Rear bearing shield and wiring chamber of a servo motor. Datum: joint face with the body, z rearward; up is 90°, counter-clockwise from behind.

- Body: bore 80; M4 screws on an 88 circle at 30, 150, 210, 330°; 3 mm pin at 300°.
- Bearing 12 x 32 x 10 from z = -1: slides, mustn't creep; 38 N radial. A 100 N washer, 1.8 high, sits behind it.
- Resolver: 36.8 across, from z = 14; three M3 clamp screws on a 45 circle at 90, 210, 330°, face at z = 19.
- Lead bushes: 9 mm holes, 6 mm wall, 62 circle at 0, 30, 175°. Socket screws M3, 45 circle, same angles.
- Earth screw M4: 64 circle, -55°.
- Connectors on top, 44 above the axis: x = ±21, z = 16; pilots 19.8; M3 on 22.6 squares.
- Lid at z = 44: M3 on an 88 circle at 45, 135, 225, 315°; 2 mm gasket.
- Splashes; 88 mm square room. 1,000 yearly.

Most features are round and share the shaft's axis, so I turn 6061 bar from both sides, then mill and drill the rest.

The bearing seat is 32.02 mm, loose enough to slide. A groove 2 mm wide and 34.4 mm across takes an O-ring that grips the outer ring against creep. Behind it, a wall with a 22 mm opening backs the washer and separates the bearing from the resolver's 36.83 mm pilot bore.

A 52 mm boss carries the resolver and the six M3 screws for clamps and sockets. Around it runs a gallery out to 74 mm, where the leads come through the 6 mm wall. The connectors' screw holes stop about 1 mm short of this space, so they can't leak into it.

At the rear a rim, 76.4 mm across and 1.6 mm high, stops the lid and limits the gasket's squeeze to 20%. The spigot is 79.93 mm with its own O-ring groove.

CAD program (CadQuery, mm):

```python
"""Rear shield."""

from math import cos, radians, sin, tan
import cadquery as cq

FRAME = 88
LENGTH = 213
FLANGE_T = 10
TIE_CIRCLE, TIE_BORE = 88, 7.8
REAR_TIE_ANGLES = (30, 150, 210, 330)
REAR_TIE_SINK = 11
EDGE, LEAD_IN = 0.3, 0.5
CLEARANCE_HOLE = {3: 3.4, 4: 4.5}
TAP_DRILL = {3: 2.5, 4: 3.3}
TAP_RUNOUT, DRILL_POINT = 2.5, 140
HOUSING_AT, HOUSING_L = FLANGE_T, 155
BORE_D = 80
PIN_D = 3
PIN_L = 10
PIN_SEAT = 6
PIN_PLAY = 0.1
PIN_ANGLE = 300
PIN_HOLE_L = PIN_L - PIN_SEAT + 1
PILOT_D = BORE_D - 0.07
REAR_PILOT_L = 6
ORING_GROOVE_D, ORING_GROOVE_W, ORING_FROM_FACE = 77.6, 2, 3
REAR_BEARING, REAR_BEARING_AT = (12, 32, 10), 164
REAR_SEAT_D = REAR_BEARING[1] + 0.02
REAR_SEAT_LEAD = 1
WAVE_ROOM = 1.8
SEAT_GROOVE_D = 34.4
SEAT_ORING_AT = REAR_BEARING_AT + REAR_BEARING[2] / 2
OUTLET_ANGLE = 30
LID_T = 4
GASKET_GAP = 1.6
RIM_D = 76.4
LID_AT = LENGTH - LID_T
REAR_AT = HOUSING_AT + HOUSING_L
REAR_END_AT = LID_AT - GASKET_GAP
REAR_CUT, REAR_R = 9, 1
REAR_RECESS_D, WALL_T, WALL_BORE = 73, 6, 22
FLOOR_AT = REAR_BEARING_AT + WALL_T
CHAMBER_D, GALLERY_D, BOSS_D, BOSS_AT = 74.4, 74, 52, 184
PHASE_ANGLE, PTC_ANGLE = 0, 175
BUSH_CIRCLE, BUSH_ANGLES = 62, (OUTLET_ANGLE, PHASE_ANGLE, PTC_ANGLE)
BUSH_D = 9
EARTH_CIRCLE = 64
EARTH_ANGLE = -55
LID_ANGLES = (45, 135, 225, 315)
LID_THREAD = 8.5
RESOLVER_AT = 179
RESOLVER_D = 36.8
RESOLVER_SEAT_D = RESOLVER_D + 0.03
CLAMP_CIRCLE, CLAMP_ANGLES, CLAMP_THREAD = 45, (90, 210, 330), 6.5
PORT_X, PORT_AT = 21, 181
PORT_D, PORT_DEPTH = 20, 20
BASE_HOLES = 22.6
BASE_THREAD = 5.8
BASE_RUNOUT = 0.8


def polar(radius, angle):
    return radius * cos(radians(angle)), radius * sin(radians(angle))


def on_circle(diameter, angles):
    return [polar(diameter / 2, a) for a in angles]


REAR_TIES = on_circle(TIE_CIRCLE, REAR_TIE_ANGLES)
LID_HOLES = on_circle(TIE_CIRCLE, LID_ANGLES)
BUSH_HOLES = on_circle(BUSH_CIRCLE, BUSH_ANGLES)
CLAMP_HOLES = on_circle(CLAMP_CIRCLE, CLAMP_ANGLES)
SOCKET_HOLES = on_circle(CLAMP_CIRCLE, BUSH_ANGLES)
PIN_HOLE = polar(TIE_CIRCLE / 2, PIN_ANGLE)
EARTH_HOLE = polar(EARTH_CIRCLE / 2, EARTH_ANGLE)
BASE_CORNERS = [(i * BASE_HOLES / 2, j * BASE_HOLES / 2) for i in (-1, 1) for j in (-1, 1)]


def revolved(points):
    """A solid of (radius, z) corners, revolved about z."""
    return cq.Workplane("XZ").polyline(points).close().revolve(360, (0, 0), (0, 1))


def octagon(cut):
    """Corners of the frame's square with its corners cut at 45 degrees."""
    h = FRAME / 2
    return [(h, cut - h), (h, h - cut), (h - cut, h), (cut - h, h), (-h, h - cut), (-h, cut - h), (cut - h, -h), (h - cut, -h)]


def tapped_hole(d, depth, runout=TAP_RUNOUT):
    """The room of a blind tapped hole that runs along +z."""
    core, drilled = TAP_DRILL[d] / 2, depth + runout
    return revolved([(0, 0), (d / 2, 0), (d / 2, depth), (core, depth), (core, drilled),
                     (0, drilled + core / tan(radians(DRILL_POINT / 2)))])


def drilled_hole(d, depth):
    """The room of a blind drilled hole that runs along +z."""
    return revolved([(0, 0), (d / 2, 0), (d / 2, depth), (0, depth + d / 2 / tan(radians(DRILL_POINT / 2)))])


def spots(points, z, turned=False):
    return cq.Workplane("XY").pushPoints(
        [cq.Location((x, y, z), (180 if turned else 0, 0, 0)) for x, y in points])


def copies(tool, places):
    """The tool at each point of a workplane."""
    return places.eachpoint(lambda loc: tool.val().moved(loc), True)


length, wall, floor = REAR_END_AT - REAR_AT, REAR_BEARING_AT - REAR_AT, FLOOR_AT - REAR_AT
pocket, seat, boss = wall + REAR_BEARING[2] + WAVE_ROOM, RESOLVER_AT - REAR_AT, BOSS_AT - REAR_AT
groove, rim = -ORING_FROM_FACE, length + GASKET_GAP

shield = cq.Workplane("XY").polyline(octagon(REAR_CUT)).close().extrude(length).edges("|Z").fillet(REAR_R)

# Pilot for the housing, with its O-ring groove
shield = shield.union(revolved([
    (0, 0), (PILOT_D / 2, 0), (PILOT_D / 2, groove + ORING_GROOVE_W / 2),
    (ORING_GROOVE_D / 2, groove + ORING_GROOVE_W / 2), (ORING_GROOVE_D / 2, groove - ORING_GROOVE_W / 2),
    (PILOT_D / 2, groove - ORING_GROOVE_W / 2), (PILOT_D / 2, LEAD_IN - REAR_PILOT_L),
    (PILOT_D / 2 - LEAD_IN, -REAR_PILOT_L), (0, -REAR_PILOT_L)]))

# Rim for the lid
shield = shield.union(cq.Workplane("XY", origin=(0, 0, length)).circle(RIM_D / 2).extrude(GASKET_GAP))

# Room for the leads, bearing pocket, resolver seat and wiring chamber
shield = shield.cut(revolved([
    (0, -REAR_PILOT_L), (REAR_RECESS_D / 2 + LEAD_IN, -REAR_PILOT_L), (REAR_RECESS_D / 2, LEAD_IN - REAR_PILOT_L),
    (REAR_RECESS_D / 2, wall), (REAR_SEAT_D / 2 + REAR_SEAT_LEAD, wall), (REAR_SEAT_D / 2, wall + REAR_SEAT_LEAD),
    (REAR_SEAT_D / 2, pocket), (WALL_BORE / 2, pocket), (WALL_BORE / 2, seat), (RESOLVER_SEAT_D / 2, seat),
    (RESOLVER_SEAT_D / 2, boss - LEAD_IN), (RESOLVER_SEAT_D / 2 + LEAD_IN, boss), (BOSS_D / 2, boss),
    (BOSS_D / 2, floor), (GALLERY_D / 2, floor), (GALLERY_D / 2, boss), (CHAMBER_D / 2, boss),
    (CHAMBER_D / 2, rim - EDGE), (CHAMBER_D / 2 + EDGE, rim), (0, rim)]))
shield = shield.cut(
    cq.Workplane("XY", origin=(0, 0, SEAT_ORING_AT - REAR_AT))
    .circle(SEAT_GROOVE_D / 2).extrude(ORING_GROOVE_W / 2, both=True))

shield = shield.cut(copies(drilled_hole(PIN_D + PIN_PLAY, PIN_HOLE_L), spots([PIN_HOLE], 0)))
shield = (
    shield.copyWorkplane(cq.Workplane("XY", origin=(0, 0, length)))
    .pushPoints(REAR_TIES).cboreHole(CLEARANCE_HOLE[4], TIE_BORE, REAR_TIE_SINK, length)
)
wall_plane = cq.Workplane("XY", origin=(0, 0, wall))
shield = shield.cut(wall_plane.pushPoints(BUSH_HOLES).circle(BUSH_D / 2).extrude(WALL_T, combine=False))
shield = shield.cut(wall_plane.pushPoints([EARTH_HOLE]).circle(4 / 2).extrude(WALL_T, combine=False))
shield = shield.cut(copies(tapped_hole(3, CLAMP_THREAD), spots(CLAMP_HOLES + SOCKET_HOLES, boss, turned=True)))
shield = shield.cut(copies(tapped_hole(3, LID_THREAD), spots(LID_HOLES, length, turned=True)))

# Ports for the two receptacles
for x in (PORT_X, -PORT_X):
    port = cq.Workplane("XZ", origin=(x, FRAME / 2, PORT_AT - REAR_AT))
    shield = shield.cut(port.circle(PORT_D / 2).extrude(PORT_DEPTH, combine=False))
    base = cq.Workplane("XZ", origin=(x, FRAME / 2, PORT_AT - REAR_AT)).pushPoints(BASE_CORNERS)
    shield = shield.cut(copies(tapped_hole(3, BASE_THREAD, BASE_RUNOUT), base))

result = shield
```
